This is the middle layer of a small servo's case. It holds the motor and carries away its heat. Measure x from the case's middle toward the lead, and z up from its base.

- Fills z = 3 to 13, flush with covers of 23 × 12 mm, corners R1.
- Motor: can 10 mm across, axis at x = −5.1, z = 3.4 to 14.9, bonded in from above. It gives off 0.74 W lasting and 7.8 W for 0.5 s.
- Sensor: 7.8 mm square, centred at x = 5.5, reaching down to z = 12.5, with wires below it.
- The covers' locating lips stand 0.7 mm into both ends between x = 0.6 and 8.6, 9.7 mm apart over their outer faces.
- A cable relief 6.2 mm wide fits against the inside of the end wall at x = 10.5, up to z = 4.3.
- A circuit board's top is at z = 2.9, with tracks between x = −3.5 and 1.
- Four 1.2 mm screws pass at x = ±10.1, y = ±4.6.
- 40,000 a year.

Heat decides the material. Aluminium 6063-T6 conducts well and extrudes easily, and the section is constant along z, so the sleeve is sawn from a profile and faced.

The motor's bore is finished to 10.04 mm. That leaves 0.02 mm a side for adhesive and 0.98 mm of wall at the sides. Two curved ribs, 1 mm thick, carry the bore round toward the sensor. They stop 4.4 mm apart, so bore and sensor bay form one void and the extrusion die needs only one core.

Corner posts leave metal round the 1.35 mm screw holes, with 6.4 mm between them for the relief. A 0.3 mm cone leads the can in from above.

The underside is only 0.1 mm above the board. A milled slot, 9.8 × 5 mm and 0.4 mm deep, lifts the ribs to 0.5 mm over the tracks.

CAD program (FreeCAD, mm):

```python
"""Sleeve. Its underside lies on z = 0 here, which is z = 3 in the case."""

import math

import FreeCAD as App
import Part
from FreeCAD import Vector

LENGTH, WIDTH, CORNER_R = 23, 12, 1
SLEEVE_Z = 3
DECK_Z = 13
WALL = 1
SCREW_X, SCREW_Y = 10.1, 4.6
SCREW_HOLE_D = 1.35
POST, POST_R = 2.8, 1.1  # corner posts round the screws, from the outside


def pitch_r(module, teeth):
    return module * teeth / 2


# Module and number of teeth
MOTOR_PINION = (0.2, 10)
WHEELS = {1: (0.2, 42)}
PINIONS = {3: (0.3, 9)}
OUTPUT_WHEEL = (0.3, 27)
OUTPUT_X = 5.5
PIN_X = OUTPUT_X - pitch_r(*OUTPUT_WHEEL) - pitch_r(*PINIONS[3])
MOTOR_X = PIN_X - pitch_r(*WHEELS[1]) - pitch_r(*MOTOR_PINION)
MOTOR_D = 10
MOTOR_BORE_D, MOTOR_LEAD_IN = 10.04, 0.3
RIB_T, RIB_GAP = 1, 4.4  # curved ribs that hold the can
RIB_RELIEF_X, RIB_RELIEF, RIB_RELIEF_H = -1.2, (9.8, 5), 0.4  # a slot cuts them back over the board's tracks
INNER_L, INNER_W = LENGTH - 2 * WALL, WIDTH - 2 * WALL
SCREW_PLACES = [(sx * SCREW_X, sy * SCREW_Y) for sx in (-1, 1) for sy in (-1, 1)]
HEIGHT = DECK_Z - SLEEVE_Z


def line(x1, y1, x2, y2):
    return Part.LineSegment(Vector(x1, y1, 0), Vector(x2, y2, 0)).toShape()


def arc(x, y, r, start, middle, end):
    """An arc round (x, y) through three angles in radians."""
    points = [Vector(x + r * math.cos(a), y + r * math.sin(a), 0) for a in (start, middle, end)]
    return Part.Arc(*points).toShape()


def bay_outline(rib_r, fillet_r):
    """The bay of the electronics: a wall round it, a post in each right corner and the ribs on its left."""
    inner_x, inner_y = INNER_L / 2, INNER_W / 2
    post_x, post_y = LENGTH / 2 - POST, WIDTH / 2 - POST
    # The fillet touches the wall and the outside of the rib
    fillet_y = inner_y - fillet_r
    reach = math.sqrt((rib_r + fillet_r) ** 2 - fillet_y**2)
    fillet_x = MOTOR_X + reach
    angle = math.atan2(fillet_y, reach)
    rib = arc(MOTOR_X, 0, rib_r, -angle, 0, angle)
    upper = [
        arc(fillet_x, fillet_y, fillet_r, math.pi + angle, (1.5 * math.pi + angle) / 2, math.pi / 2),
        line(fillet_x, inner_y, post_x, inner_y),
        line(post_x, inner_y, post_x, post_y + POST_R),
        arc(post_x + POST_R, post_y + POST_R, POST_R, math.pi, 1.25 * math.pi, 1.5 * math.pi),
        line(post_x + POST_R, post_y, inner_x, post_y),
    ]
    end_wall = line(inner_x, post_y, inner_x, -post_y)
    lower = [edge.mirror(Vector(0, 0, 0), Vector(0, 1, 0)) for edge in reversed(upper)]
    return Part.Face(Part.Wire([rib] + upper + [end_wall] + lower))


def sleeve_hollow(bore_d):
    """The sleeve's one void: the motor's bore, open between two curved ribs to the bay of the electronics."""
    rib_r = MOTOR_D / 2 + RIB_T
    bay = bay_outline(rib_r, 0.4).extrude(Vector(0, 0, HEIGHT))
    bore = Part.makeCylinder(bore_d / 2, HEIGHT, Vector(MOTOR_X, 0, 0))
    gap = Part.makeBox(rib_r + 1, RIB_GAP, HEIGHT, Vector(MOTOR_X, -RIB_GAP / 2, 0))
    return bore.multiFuse([gap, bay]).removeSplitter()


sleeve = Part.makeBox(LENGTH, WIDTH, HEIGHT, Vector(-LENGTH / 2, -WIDTH / 2, 0))
sleeve = sleeve.makeFillet(CORNER_R, [e for e in sleeve.Edges if e.BoundBox.ZLength > HEIGHT / 2])
sleeve = sleeve.cut(sleeve_hollow(MOTOR_BORE_D))
for x, y in SCREW_PLACES:
    sleeve = sleeve.cut(Part.makeCylinder(SCREW_HOLE_D / 2, HEIGHT, Vector(x, y, 0)))

# Lead-in for the motor
lead_in = Part.makeCone(
    MOTOR_BORE_D / 2,
    MOTOR_BORE_D / 2 + MOTOR_LEAD_IN,
    MOTOR_LEAD_IN,
    Vector(MOTOR_X, 0, HEIGHT - MOTOR_LEAD_IN),
)
sleeve = sleeve.cut(lead_in)

# The ribs stand back from the board's tracks
relief_r = RIB_RELIEF[1] / 2
relief_y = RIB_RELIEF[0] / 2 - relief_r
left, right = RIB_RELIEF_X - relief_r, RIB_RELIEF_X + relief_r
relief = Part.Wire([
    line(right, -relief_y, right, relief_y),
    arc(RIB_RELIEF_X, relief_y, relief_r, 0, math.pi / 2, math.pi),
    line(left, relief_y, left, -relief_y),
    arc(RIB_RELIEF_X, -relief_y, relief_r, math.pi, 1.5 * math.pi, 2 * math.pi),
])
sleeve = sleeve.cut(Part.Face(relief).extrude(Vector(0, 0, RIB_RELIEF_H)))

result = sleeve.removeSplitter()
Part.show(result)
```
